- Outer half of a toy robot's left lower leg. It joins the shoe to the moving strut.
- Datum: middle of the sole on the floor; x outward from the seam, y rearward, z up; mm.
- Inner half meets it at x = 0; 2.3 x 8 screws from the inner side at (y, z) = (-10.3, 34.2) and (11.3, 34.2). Its screw wells, 7.4 mm across, reach 1.2 mm past the seam, round this half's bosses.
- Ankle pin: 3 mm steel along y, on the seam at z = 27.5, from y = -12.2 to 12.2.
- Levelling pin: 2 mm, 10 long, along y, at x = 8, z = 32.5. It carries the levelling bar's hub, 5.6 across, from y = -3.1 to 3.1. It enters from the seam, and fingers on the inner half shut it in.
- Strut: 10 wide, 6.2 thick, rising from the ankle, where its 6.3 mm hub reaches from y = -6 to 6; its top leans inward by up to 24.4°.
- Shoe under it: half width 19.2 at z = 11, 18.5 at 16, 11 at 27.4, with 3.75 mm holes at (-5, 15) and (8, 15). Its top is open from z = 23.2 up, between y = -12.7 and 12.7, for the ankle and the ribs round it.
- Test: 67 N across the shoe at z = 10, which puts up to about 85 N on each end of the ankle pin and 147 N on the levelling pin.
- Yearly: 200,000.

The shell looks like a bell over the shoe, but its ribs do the work. The ankle pin lies on the seam, so two ribs, 1.5 mm thick at the pin and 1.9 mm at the wall, each hold half of it. They stand in line with the screws and right under them, where the halves are clamped hardest against the pull.

The levelling pin has to go in from the seam. Two ribs, one on each side of the strut's opening, have slots 8 mm deep that end in round seats.

Two 3.6 mm pegs enter the shoe's holes and locate it. The shell's rims keep 0.25 mm off the shoe, its side wall stands about 2 mm off at z = 11, and the strut's opening is 6.6 mm wide.

Injection-moulded ABS at 1.6 mm gives the white outside and the ribs in one shot, drawn along x. The raised discs, their spokes and the four shallow vents on the side are decoration and draw the same way; their sides have 1° of draft, since straight ones would scrape in the mould. The smaller, higher disc is hollowed from behind to keep the wall even.

Thick spots would sink and cool slowly, and four are avoided. Between the flat ceiling at z = 41 and the slanted top the part would be a solid block, up to about 8 mm high beside the strut's opening: it is hollowed from the slanted top, along x, which leaves a floor of 1.8 to 2.1 mm and an outer wall of 1.6 mm, or about 1 mm behind the vents. The larger disc rises only 0.4 mm, so its ring is 2.2 mm thick; a rise of 1.6 mm would make it 3.4 mm. The raised tongue on the front rises 0.8 mm and is up to 2.2 mm thick, where a rise of 1.6 mm would make 2.8 mm. It runs on across the inner half, whose designer is asked to lower it there from 1.6 to 0.8 mm too; otherwise the seam would show a step of 0.8 mm. The holes in the screw bosses are 15 mm deep: 9 mm would do for the screws, but would leave about 7 mm of solid boss behind them.

The part in CadQuery (millimetres):

```python
"""Left leg outer."""

import math
import cadquery as cq

WALL = 1.6
DRAFT = 1  # degrees, on walls
RIB_DRAFT = 0.6  # degrees, on ribs and bosses
RIB = 1.1
RUN_PLAY, SHAFT_PLAY = 0.3, 0.15  # across a running fit: moulding on moulding, and moulding on steel
PILOT_D = 1.84
BOSS_D = 4.6
WELL_OUTSIDE_D = 7.4
SOCKET = 1.2
ANKLE_Z = 27.5
LEVEL_OFFSET = (8, 5)  # from the strut's pivots to the levelling bar's
ANKLE_PIN_D = 3
ANKLE_PIN_Y = 12.2
ANKLE_HUB_D = 6.4
SOLE_Z, SOLE_RISE = 0.8, 2.5  # degrees from the rollers to each side: the edges stay off the floor over all the play of the leg's pivots
SHOE = [(SOLE_Z, -39.8, 38, 19.5, 3.4), (6, -39.5, 37.7, 19.4, 3.4), (11, -38.8, 37, 19.2, 3.3), (16, -37.2, 35.8, 18.5, 3.2), (20.5, -34.7, 34, 17, 3.1),
        (24.3, -31.4, 31.5, 14.6, 3), (27.4, -27.5, 28, 11, 3), (29.4, -23.3, 24, 6.5, 3), (30.2, -20, 20.5, 2.4, 3)]  # z, toe, heel, half width, fullness
SADDLE_Z = 23.4
PIN_D = 2
LEG = [(7, -29.5, 33, 22.3, 22.8), (14, -28.5, 32, 22, 22.8), (20, -26.7, 30, 21, 22.5), (25.5, -24.3, 27.3, 19.3, 21.8), (31, -21, 23.7, 16.8, 20.7),
       (36, -17.3, 19.6, 13.9, 19), (41, -12.8, 14.6, 10.8, 16.8), (46, -8.6, 9.7, 7.8, 14.1), (52, -4.6, 5, 4.6, 10.6)]  # z, front, back, width inside, width outside
LEG_FULLNESS = 2.7
LEG_SIDE = [(-11.8, 8.3), (16.5, 8.3), (18.5, 22), (22, 29.6), (31, 31), (31, 58), (-29, 58), (-29, 31), (-19.5, 29.4), (-14.3, 21.5)]  # the shell from the side, (y, z)
LEG_TOP_Z, LEG_TOP_SLOPE = 43, 30.5  # where the slanted top crosses the seam
LEG_OPENING_OUT, LEG_OPENING_Y = 10.2, 3.3
TONGUE_W, TONGUE_TOP, TONGUE_RISE = 21, 40.5, 0.8
DISC_AT, DISC_RINGS = (1.5, 20.5), [(23, 0.4), (16.5, 3.4)]  # diameter, of which draft takes about 0.5, and rise
LEG_VENTS = [[(-7.5, 40.5), (-5, 45)], [(-1, 40.5), (3.5, 42.5)], [(1.5, 36.3), (8, 38.5)], [(8.5, 33.3), (12.5, 34.6)]]  # (y, z) of both ends
LEG_SCREWS = [(-10.3, 34.2), (11.3, 34.2)]
LEG_PEGS, LEG_PEG_D = [(-5, 15), (8, 15)], 3.6


def tan(degrees):
    return math.tan(math.radians(degrees))


def polar(centre, radius, degrees):
    return centre[0] + radius * math.cos(math.radians(degrees)), centre[1] + radius * math.sin(math.radians(degrees))


def bearing(a, b):
    return math.degrees(math.atan2(b[1] - a[1], b[0] - a[0]))


def outline(points, corner=0):
    """A face through the points, which run counterclockwise."""
    face = cq.Face.makeFromWires(cq.Wire.makePolygon([cq.Vector(*point) for point in points], close=True))
    return face.fillet2D(corner, face.Vertices()) if corner else face


def panel(u0, u1, v0, v1):
    return outline([(u0, v0), (u1, v0), (u1, v1), (u0, v1)])


def disc(centre, d):
    return cq.Face.makeFromWires(cq.Wire.makeCircle(d / 2, cq.Vector(*centre), cq.Vector(0, 0, 1)))


def bar(a, b, width):
    """A round-ended strip from a to b."""
    r, turn = width / 2, bearing(a, b)
    strip = (
        cq.Workplane()
        .moveTo(*polar(a, r, turn - 90))
        .lineTo(*polar(b, r, turn - 90))
        .threePointArc(polar(b, r, turn), polar(b, r, turn + 90))
        .lineTo(*polar(a, r, turn + 90))
        .threePointArc(polar(a, r, turn + 180), polar(a, r, turn - 90))
        .wire()
    )
    return cq.Face.makeFromWires(strip.val())


def along_x(face, start, stop, draft=0):
    """A prism of an outline (y, z) in the side view. It has its true size at x = start; draft narrows it on the way to x = stop."""
    solid = cq.Solid.extrudeLinear(face, cq.Vector(0, 0, abs(stop - start)), draft)
    if stop < start:
        solid = solid.mirror("XY")
    return cq.Workplane(obj=solid.moved(cq.Location(cq.Plane.named("YZ")))).translate((start, 0, 0))


def block(x0, x1, y0, y1, z0, z1):
    return cq.Workplane().box(x1 - x0, y1 - y0, z1 - z0, centered=False).translate((x0, y0, z0))


def turned(at, points):
    """A solid of revolution about the line along x through at (y, z), from its profile (x, radius)."""
    return cq.Workplane("XZ", origin=(0, *at)).polyline(points).close().revolve(360, (0, 0, 0), (1, 0, 0))


def peg(at, d, tip, root, draft=RIB_DRAFT):
    """A round post along x, d across at its tip and wider toward its root."""
    return turned(at, [(tip, 0), (tip, d / 2), (root, d / 2 + abs(root - tip) * tan(draft)), (root, 0)])


def pilot(at, depth, d=PILOT_D):
    return turned(at, [(-0.5, 0), (-0.5, d / 2 + 0.25), (0, d / 2 + 0.25), (0.4, d / 2), (depth, d / 2 - (depth - 0.4) * tan(RIB_DRAFT)), (depth, 0)])


def arch(z, a0, a1, height, fullness, tilt):
    """Half a superellipse at height z, from y = a0 to a1 at the parting, out to x = height. It leans in for draft, and begins just past x = 0."""
    middle, half, rise = (a0 + a1) / 2, (a1 - a0) / 2, height + OVERRUN
    lean = min(tan(1.5) * rise, half / 2)
    fine = []
    for k in range(121):
        turn = k * math.pi / 120
        up = abs(math.sin(turn)) ** (2 / fullness) if 0 < k < 120 else 0
        across = math.copysign(abs(math.cos(turn)) ** (2 / fullness), math.cos(turn))
        fine.append((rise * up - OVERRUN, middle + (half - lean * up) * across))
    run = [0]
    for a, b in zip(fine, fine[1:]):
        run.append(run[-1] + math.dist(a, b))
    spans = 16 if fullness > 2.9 else 12
    points = [[between(list(zip(run, column)), run[-1] * k / spans) for column in zip(*fine)] for k in range(spans + 1)]
    points = [cq.Vector(x, y, z + tilt * x) for x, y in points]
    ends = [cq.Vector(way * rise, -lean, way * tilt * rise).normalized() * (run[-1] / spans) for way in (1, -1)]
    curve = cq.Edge.makeSpline(points, tangents=ends, parameters=[float(k) for k in range(spans + 1)], scale=False)
    return cq.Wire.assembleEdges([curve, cq.Edge.makeLine(points[-1], points[0])])


def half_body(rows, past=0, rise=RIB_DRAFT):
    """A smooth half body on the +x side through rows (z, y0, y1, height, fullness); its flat bottom and top are drafted."""
    tilts = [tan(rise), *[0] * (len(rows) - 2), -tan(DRAFT)]
    body = cq.Solid.makeLoft([arch(*row, tilt) for row, tilt in zip(rows, tilts)])
    return cq.Workplane(obj=body).intersect(block(-past, 90, -90, 90, -90, 150))


def between(table, at):
    """The second column of a table where its first is at."""
    (a0, v0), (a1, v1) = next((pair for pair in zip(table, table[1:]) if at <= pair[1][0]), table[-2:])
    return v0 + (v1 - v0) * (at - a0) / (a1 - a0)


def fitted(feature, outside):
    """A boss or rib, cut off in the middle of the wall of the half shell."""
    return max(feature.cut(outside).solids().vals(), key=lambda solid: solid.Volume())


OVERRUN = 0.6
OUTWARD = block(0, 90, -90, 90, -90, 150)


def shoe_skin(inset):
    """The +x half of a shoe."""
    low, high = SHOE[0][0], SHOE[-1][0]
    half, width = (SHOE[0][2] - SHOE[0][1]) / 2, SHOE[0][3]
    rows = [((low + high) / 2 + (z - (low + high) / 2) * (1 - 2 * inset / (high - low)), toe * (1 - inset / half), heel * (1 - inset / half), w * (1 - inset / width), n)
            for z, toe, heel, w, n in SHOE]
    return half_body(rows, 0.4, SOLE_RISE)


def leg_skin(inset=0):
    """Half the bell of a leg shell, drawn on the +x side."""
    rows = [(z, front + 1.2 * inset, back - 1.2 * inset, wide - 1.1 * inset, LEG_FULLNESS) for z, front, back, _, wide in LEG]
    return half_body(rows, 0.4 if inset else 0)


def leg_side(inset=0):
    """The side outline of a leg shell, which leaves arches open over toe and heel."""
    side = outline(LEG_SIDE, 2.5)
    if inset:
        side = cq.Face.makeFromWires(side.outerWire().offset2D(-inset, "intersection")[0])
    return along_x(side, -1, 30, DRAFT)


def leg_room(inset):
    ceiling = block(-50, 50, -50, 50, 0, 40).rotate((0, 0, 0), (0, 1, 0), DRAFT).translate((0, 0, LEG_TOP_Z - inset * 1.15))
    return leg_skin(inset).intersect(leg_side(inset)).cut(ceiling)


def sector(centre, start, stop, inner, outer):
    middle = (start + stop) / 2
    return outline([polar(centre, inner, start), polar(centre, outer, start), polar(centre, outer * 1.5, middle), polar(centre, outer, stop), polar(centre, inner, stop),
                    polar(centre, inner, middle)], 0.5)


def ribs(y, gap, z0, z1):
    """Two ribs along x, one on each side of y."""
    middles = [y + side * (gap + RIB / 2) for side in (1, -1)]
    return [along_x(panel(at - RIB / 2 - 0.26, at + RIB / 2 + 0.26, z0, z1), 25, 0, RIB_DRAFT) for at in middles]


def relief(face, rise):
    """A raised field on the side of a leg shell, or, with a negative rise, the tool that sinks one."""
    ends = (8, 30) if rise > 0 else (30, 8)  # draft narrows a raised field outward, and a sunk one inward
    field, moved = along_x(face, *ends, DRAFT), skin.translate((rise, 0, 0))
    return field.intersect(moved) if rise > 0 else field.cut(moved)


ANKLE_GAP = LEG_OPENING_Y + 0.35  # from the middle to the ribs that carry the levelling bar's pin
LEVEL_PIN_Z = ANKLE_Z + LEVEL_OFFSET[1]

skin, skin_middle, skin_inside = leg_skin(), leg_skin(WALL / 2), leg_skin(WALL)
outside = OUTWARD.cut(leg_room(WALL / 2))

# the shell, with a tongue down its front
tongue = (
    cq.Workplane("XZ", origin=(0, -6, 0))
    .placeSketch(
        cq.Sketch()
        .polygon([(-TONGUE_W / 2, 15), (TONGUE_W / 2, 15), (TONGUE_W / 2, TONGUE_TOP - 0.3), (-TONGUE_W / 2, TONGUE_TOP + 0.3), (-TONGUE_W / 2, 15)])
        .vertices()
        .fillet(7)
    )
    .extrude(34)
)
leg_top = block(-50, 50, -50, 50, 0, 40).rotate((0, 0, 0), (0, 1, 0), -LEG_TOP_SLOPE).translate((0, 0, LEG_TOP_Z))
strut_opening = along_x(panel(-LEG_OPENING_Y, LEG_OPENING_Y, LEVEL_PIN_Z + 1.5, 60), -1, LEG_OPENING_OUT, RIB_DRAFT)
half = (
    skin.union(skin.translate((0, -TONGUE_RISE, 0)).intersect(tongue))
    .intersect(leg_side())
    .cut(leg_top)
    .cut(leg_room(WALL))
    .cut(shoe_skin(-0.25))
    .cut(strut_opening)
)

# ribs and pegs inside
peg_tip = SHOE[2][3] - 3.5
pegs = [peg(at, LEG_PEG_D, peg_tip, peg_tip + 10) for at in LEG_PEGS]
hub_room = along_x(panel(-7, 7, 0, LEVEL_PIN_Z), -1, ANKLE_HUB_D / 2 + 0.8, RIB_DRAFT)
cheeks = [rib.cut(hub_room) for rib in ribs(0, ANKLE_GAP, ANKLE_Z + 0.5, 55)]
bearings = [along_x(panel(y - 1, y + 1, SADDLE_Z + 0.1, z), 25, 0, RIB_DRAFT) for y, z in LEG_SCREWS]  # the ankle pin runs in these, right under the screws
for feature in [*cheeks, *bearings, *pegs]:
    half = half.union(fitted(feature, outside))
half = half.cut(cq.Workplane("XZ", origin=(0, 0, ANKLE_Z)).circle((ANKLE_PIN_D + SHAFT_PLAY) / 2).extrude(ANKLE_PIN_Y + 0.3, both=True))

# hollows the slanted top, down to a floor over the flat ceiling
half = half.cut(along_x(panel(-20, 20, LEG_TOP_Z - 0.1, 60), -1, 20, RIB_DRAFT).intersect(skin_inside))

# the disc on the side
hub_d, hub_rise = DISC_RINGS[-1]
for d, rise in DISC_RINGS:
    half = half.union(relief(disc(DISC_AT, d), rise).cut(skin_middle))
half = half.cut(along_x(disc(DISC_AT, hub_d - 2 * WALL), 8, 30, RIB_DRAFT).intersect(skin_inside.translate((hub_rise - 0.4, 0, 0))))
for turn in (0, 120, 240):
    face = sector(DISC_AT, turn + 14, turn + 106, 2.6, hub_d / 2 - 2).intersect(disc(DISC_AT, hub_d - 3)).Faces()[0]
    half = half.cut(along_x(face, 30, 20, DRAFT).cut(skin.translate((hub_rise - 0.7, 0, 0))))

for a, b in LEG_VENTS:
    half = half.cut(relief(bar(a, b, 3), -0.7))  # about 2.5 wide where they meet the surface

# screw bosses
for at in LEG_SCREWS:
    half = half.cut(peg(at, WELL_OUTSIDE_D + RUN_PLAY, SOCKET + 0.1, -1))  # room for the ends of the wells
for at in LEG_SCREWS:
    half = half.union(fitted(peg(at, BOSS_D, 0, 22), outside))

# the levelling bar's pin and the screws' pilot holes
pin = (PIN_D + SHAFT_PLAY) / 2
slot = along_x(panel(-6, 6, LEVEL_PIN_Z - pin - 0.1, LEVEL_PIN_Z + pin + 0.1), -1, LEVEL_OFFSET[0], RIB_DRAFT)
half = half.cut(slot.union(cq.Workplane("XZ", origin=(LEVEL_OFFSET[0], 0, LEVEL_PIN_Z)).circle(pin).extrude(5.5, both=True)))
for at in LEG_SCREWS:
    half = half.cut(pilot(at, 15))

result = half
```
